Refrigerant condenses in a row of U-shaped tubes that run through a stack of aluminium fins. Design one U, as it is once fitted.

Distances along the tube, in mm, from the outer face of the left end plate, positive to the right:

- Fins and both end plates have collared holes of 8.1, in pairs 25.4 apart. The U is slid in from the right and must then sit tight in every collar.
- The right end plate's outer face is at 212.7. A cabinet wall stands at 237.
- At the left, connecting bends of 6.35 tube are brazed into the open ends, 7 deep. Their tips reach -0.8.
- R134a at up to 25 bar, entering at about 80 °C.
- Each U passes on about 120 W to the fins.
- 12,000 a year.

A tube that slides through more than eighty collars is too loose to pass heat, so this one changes size after fitting.

It is copper, which conducts well and brazes easily, bent on a CNC bender from 7.94 × 0.8 mm tube. That leaves 0.16 mm of play for lacing. A mandrel then expands both legs to 8.15 mm, 0.05 mm over the collars. The expansion ends 1 mm beyond the right plate and the bend starts 2 mm later, so the mandrel never meets the curve.

The bend's radius is 12.7 mm, half the spacing of the holes. Its outside ends at 232.3 mm, 4.7 mm from the wall.

Expanded, the bore is 6.6 mm and takes the 6.35 mm connecting bends with 0.25 mm of play for the braze. The same stroke flares the last 2 mm of each mouth into a cup that holds the filler.

At 25 bar the expanded leg sees 2.5 × 6.6 / (2 × 0.77) = 11 MPa, which soft copper carries easily.

The model, in build123d:

```python
"""Hairpin, drawn with its open mouths at x = 0; the left end plate's outer face is then at x = 7.8.

FIN_X, PACK, PLATE_X and MOUTH_X are measured from the middle of the cabinet instead.
"""

from math import radians, tan
from build123d import *

X = Vector(1, 0, 0)
CUT = Mode.SUBTRACT
LEFT, RIGHT = -1, 1
T = 1.21
PASS = 7.938
FINS = 83
FIN = 0.15
FIN_PITCH = 2.54
FIN_X = -97
HAIRPIN_WALL = 0.8
EXPANDED = 8.15
PLATE_COLLAR = 1.8
FLARE = (0.7, 2)  # the same stroke flares each mouth, as a cup for the braze
TUBE_PITCH = 25.4
PACK = {LEFT: FIN_X, RIGHT: FIN_X + (FINS - 1) * FIN_PITCH + FIN}
PLATE_X = {LEFT: PACK[LEFT] - T, RIGHT: PACK[RIGHT] + PLATE_COLLAR + T}  # the end plates' outer faces
MOUTH_X = FIN_X - 9
LINE_R = TUBE_PITCH / 2
HAIRPIN_L = PLATE_X[RIGHT] + 3 + LINE_R - MOUTH_X
HAIRPIN_RUN = [(0, 0, -LINE_R), (HAIRPIN_L, 0, -LINE_R), (HAIRPIN_L, 0, LINE_R), (0, 0, LINE_R)]


def facing(point, way):
    return Plane(point, z_dir=way).location


def rod(point, way, d, length, mode=Mode.ADD):
    with Locations(facing(point, way)):
        Cylinder(d / 2, length, align=(Align.CENTER, Align.CENTER, Align.MIN), mode=mode)


def tube(run, d, wall, radius):
    """A tube along a run, its corners bent at a radius."""
    run = [Vector(p) for p in run]
    with BuildPart() as part:
        with BuildLine():
            end = run[0]
            for before, corner, after in zip(run, run[1:], run[2:]):
                into, out = (corner - before).normalized(), (after - corner).normalized()
                setback = radius * tan(radians(into.get_angle(out)) / 2)
                if (corner - into * setback - end).length > 0.01:
                    Line(end, corner - into * setback)
                end = corner + out * setback
                TangentArc(corner - into * setback, end, tangent=into)
            Line(end, run[-1])
        with BuildSketch(Plane(run[0], z_dir=run[1] - run[0])):
            Circle(d / 2)
            Circle(d / 2 - wall, mode=CUT)
        sweep()
    return part.part


def make_laced_hairpin():
    return tube(HAIRPIN_RUN, PASS, HAIRPIN_WALL, LINE_R)


leg, bore = PLATE_X[RIGHT] + 1 - MOUTH_X, (EXPANDED ** 2 - PASS ** 2 + (PASS - 2 * HAIRPIN_WALL) ** 2) ** 0.5
with BuildPart() as hairpin:
    add(make_laced_hairpin())
    for mouth in (HAIRPIN_RUN[0], HAIRPIN_RUN[-1]):
        rod(mouth, X, EXPANDED, leg)
        with Locations(facing(mouth, X)):
            Cone(EXPANDED / 2 + FLARE[0], EXPANDED / 2, FLARE[1], align=(Align.CENTER, Align.CENTER, Align.MIN))
            Cone(bore / 2 + FLARE[0], bore / 2, FLARE[1], align=(Align.CENTER, Align.CENTER, Align.MIN), mode=CUT)
        rod(mouth, X, bore, leg, CUT)

result = hairpin.part
```
